Under the cutting-height knob of a robotic mower, gears lie on top of a plastic housing. One cover part must keep them down and hold the knob's shaft upright.

Datum: the shaft's axis, at the top of the housing's posts.

- Four posts, at x and y ±40.3 mm, take 3.9 mm screws. One post is also a gear's pivot, and that gear must not climb off it.
- The shaft is 30 mm across and turns by hand, less than one turn. A shoulder on it, 33 mm across, lies 0.3 mm below the datum.
- Free height above the datum: 6.5 mm, up to the lid.
- Load: a hand pulls the knob upward with 50 N.
- Dry, indoors of the machine; 30,000 a year.

This is a flat cover with a bearing in its middle, and one moulding in PP-GF30 does both jobs. It is 94 mm square, so it reaches over all four posts and far enough over the gear on the corner pivot to keep it down.

At 2.5 mm thick it bends mildly. Half the 50 N at 40 mm from the screws gives 1,000 N·mm, and the section beside the hole has (94 - 30.3) x 2.5²/6 = 66 mm³. That is 15 MPa.

A plain 2.5 mm edge would let the shaft tilt. A collar round the 30.3 mm hole makes the guide 5.5 mm long, and still ends 1 mm below the lid. The collar's outside leans at 15°, so it leaves the mould easily. The screw holes are 4.4 mm, which lets the plate centre itself on the shaft before it is tightened.

The part in build123d (millimetres):

```python
"""Hub plate."""

import math
from build123d import *

WALL = 2.5
DRAFT = 1.5
CLEAR = 4.4


def oblong(x0, x1, y0, y1, r=0):
    return [(x0, y0, r), (x1, y0, r), (x1, y1, r), (x0, y1, r)]


MODULE = 2
HUB_TEETH = 42
PINION_TEETH = 15
PLATE_SIDE = 94
PLATE_PITCH = MODULE * (HUB_TEETH + PINION_TEETH) / 2 / math.sqrt(2)
HUB_D = 30


def tan(degrees):
    return math.tan(math.radians(degrees))


def outline(corners, inset=0.0):
    """A sketch through corners (x, y, radius), set in by inset."""
    if sum(a[0] * b[1] - b[0] * a[1] for a, b in zip(corners, corners[1:] + corners[:1])) < 0:
        corners = corners[::-1]
    spots, runs = [Vector(*c[:2]) for c in corners], []
    for k, corner in enumerate(corners):
        a, b = (spots[k] - spots[k - 1]).normalized(), (spots[(k + 1) % len(spots)] - spots[k]).normalized()
        turn = math.atan2(a.cross(b).Z, a.dot(b))
        inward, way = Vector(-a.Y - b.Y, a.X + b.X).normalized(), math.copysign(1, turn)
        tip = spots[k] + inward * (inset / math.cos(turn / 2))
        r = max(corner[2] - way * inset, 0.6) if corner[2:] and corner[2] else 0
        lead = r * math.tan(abs(turn) / 2)
        runs.append((tip - a * lead, tip + inward * (way * r * (1 / math.cos(turn / 2) - 1)), tip + b * lead) if r else (tip,))
    edges = []
    for run, after in zip(runs, runs[1:] + runs[:1]):
        if len(run) > 1:
            edges.append(Edge.make_three_point_arc(*run))
        assert (after[0] - run[-1]).dot(after[len(after) // 2] - run[len(run) // 2]) > 0, f"no room for the corner at {run[0]}"
        edges.append(Edge.make_line(run[-1], after[0]))
    return Face(Wire(edges))


def prism(sketch, z0, z1, draft=DRAFT):
    """The sketch at z0, extruded to z1 and narrowing by the draft on its way."""
    face = outline(sketch) if isinstance(sketch, list) else sketch.faces()[0]
    way = Vector(0, 0, abs(z1 - z0))
    solid = Solid.extrude_taper(face, way, draft) if draft else Solid.extrude(face, way)
    return Pos(Z=z0) * (solid if z1 > z0 else solid.mirror(Plane.XY))


def post(at, d, z0, z1, draft=1.0):
    """A round boss or hole, d across at z0 and narrowing by the draft toward z1."""
    plane, h = Plane((at[0], at[1], z0), x_dir=(1, 0, 0), z_dir=(0, 0, z1 - z0)), abs(z1 - z0)
    return Solid.make_cone(d / 2, d / 2 - h * tan(draft), h, plane) if draft else Solid.make_cylinder(d / 2, h, plane)


def centred(at, length, width, r=0):
    return oblong(at[0] - length / 2, at[0] + length / 2, at[1] - width / 2, at[1] + width / 2, r)


with BuildPart() as plate:
    add([prism(centred((0, 0), PLATE_SIDE, PLATE_SIDE, 6), 0, WALL), post((0, 0), HUB_D + 8, 1, 5.5, 15)])
    Hole(HUB_D / 2 + 0.15)
    with GridLocations(2 * PLATE_PITCH, 2 * PLATE_PITCH, 2, 2):
        Hole(CLEAR / 2)

result = plate.part
```
